The battery bay of a drone has four corner posts between floor and roof. This one, at the rear, also carries the door. Distances are from the bay's side and rear faces; heights are from the floor.

- Floor and roof: 138.5 mm apart, each with an M4 screw 8.2 mm from both faces.
- Side panel: 1 mm sheet, its middle 2.2 mm inside the side face, its edge 16.2 mm from the corner.
- Hinge: a flat leaf on a 45° face that cuts 11 mm off the corner. M3 screws at heights 22, 62 and 102, 4.7 mm from the side and 6.3 from the rear.
- The door overlaps the rear face by 5.5 mm; the opening starts 20 mm from the side.
- A battery guide ends 13 mm from the side and 9 from the rear.
- The two front corners hold panels on both sides. One stock for all four is wanted.
- 300 a year.

Three hundred of these alone would hardly justify a die, but four posts in each drone make 1,200 lengths of one section. So it is an extrusion in 6063-T6, sawn to 138.5 mm.

Two wings run 20 mm from the corner, each 4.2 mm thick with a groove 1.4 mm wide and 4 deep. The side panel slides into one. The other stays empty on this post, and its wing is what the door shuts against.

The corner is bevelled by 11 mm, which gives the hinge its flat seat without milling. Behind the bevel the metal is 7.4 mm thick. That takes the M4 threads at both ends, 10 mm deep, and the three M3 threads across. The end holes are drilled only 12 mm deep, so they stay clear of the lowest and highest hinge screws. The inner side slopes back from the thick corner to the wings and passes the battery guide.

The part in build123d (millimetres):

```python
"""Door post."""

import math
from build123d import *

UP, DOWN = (Align.CENTER, Align.CENTER, Align.MIN), (Align.CENTER, Align.CENTER, Align.MAX)
ARM_Z = 520
PLATE_T = 1.5
CLAMP_H = 21
BOTTOM_Z = ARM_Z - CLAMP_H - PLATE_T
BAY_X = 95
BAY_Y = 127
BAY_CORNER = 11
HANGER_L = 35
SHEET_T = 1.5
ROOF_Z, FLOOR_Z = BOTTOM_Z - HANGER_L, 321  # top of the roof, underside of the floor
BAY_H = ROOF_Z - FLOOR_Z - 2 * SHEET_T
POST_WING, POST_GROOVE, POST_SCREW, POST_TAP = 20, (1.5, 2.9, 16), 8.2, 10  # groove: outer side, inner side, floor
DOOR_Z = (323, 446.5)
LEAF_HOLE = 12
LEAF_PITCH = 40
LEAF_ROLL = (4.5, 20)
DOOR_AXIS = (BAY_X - BAY_CORNER - SHEET_T + LEAF_ROLL[0] / 2 * (math.sqrt(2) - 1), BAY_Y + SHEET_T + LEAF_ROLL[0] / 2, sum(DOOR_Z) / 2)  # one leaf lies on the door, one on the post's bevel
POST_WALL = 4.2  # of a wing, with its groove


def bay_post_section():
    """The extrusion of the corner at +x, +y, from that corner; each wing has a groove for a panel."""
    outer, inner, floor = POST_GROOVE
    wing = [(0, -BAY_CORNER), (0, -POST_WING), (-outer, -POST_WING), (-outer, -floor), (-inner, -floor), (-inner, -POST_WING), (-POST_WALL, -POST_WING), (-POST_WALL, 1.5 - floor), (-9.5, -12)]
    return wing + [(y, x) for x, y in wing[::-1]]


def make_bay_post():
    with BuildPart() as post:
        with BuildSketch():
            Polygon(*bay_post_section()[::-1], align=None)
        extrude(amount=BAY_H)
        for z, align in ((0, UP), (BAY_H, DOWN)):
            with Locations((-POST_SCREW, -POST_SCREW, z)):
                Cylinder(2, POST_TAP, align=align, mode=Mode.SUBTRACT)
                Cylinder(1.65, POST_TAP + 2, align=align, mode=Mode.SUBTRACT)
    return post.part


DOOR_HINGE = Pos(*DOOR_AXIS)
LEAVES = [DOOR_HINGE * Rot(0, 0, -45), DOOR_HINGE]  # the fixed leaf reaches toward +x and the moving one toward -x; their backs face -y
LEAF_HOLES = [-LEAF_PITCH, 0, LEAF_PITCH]


def hinge_post_holes():
    """On the post's bevel, in the post's frame; z points out."""
    return [Pos(-BAY_X, -BAY_Y, -FLOOR_Z - SHEET_T) * LEAVES[0] * Pos(LEAF_HOLE, -LEAF_ROLL[0] / 2, z) * Rot(-90, 0, 0) for z in LEAF_HOLES]


with BuildPart() as post:
    add(make_bay_post())
    with Locations(*hinge_post_holes()):
        Cylinder(1.5, 10, align=DOWN, mode=Mode.SUBTRACT)

result = post.part
```
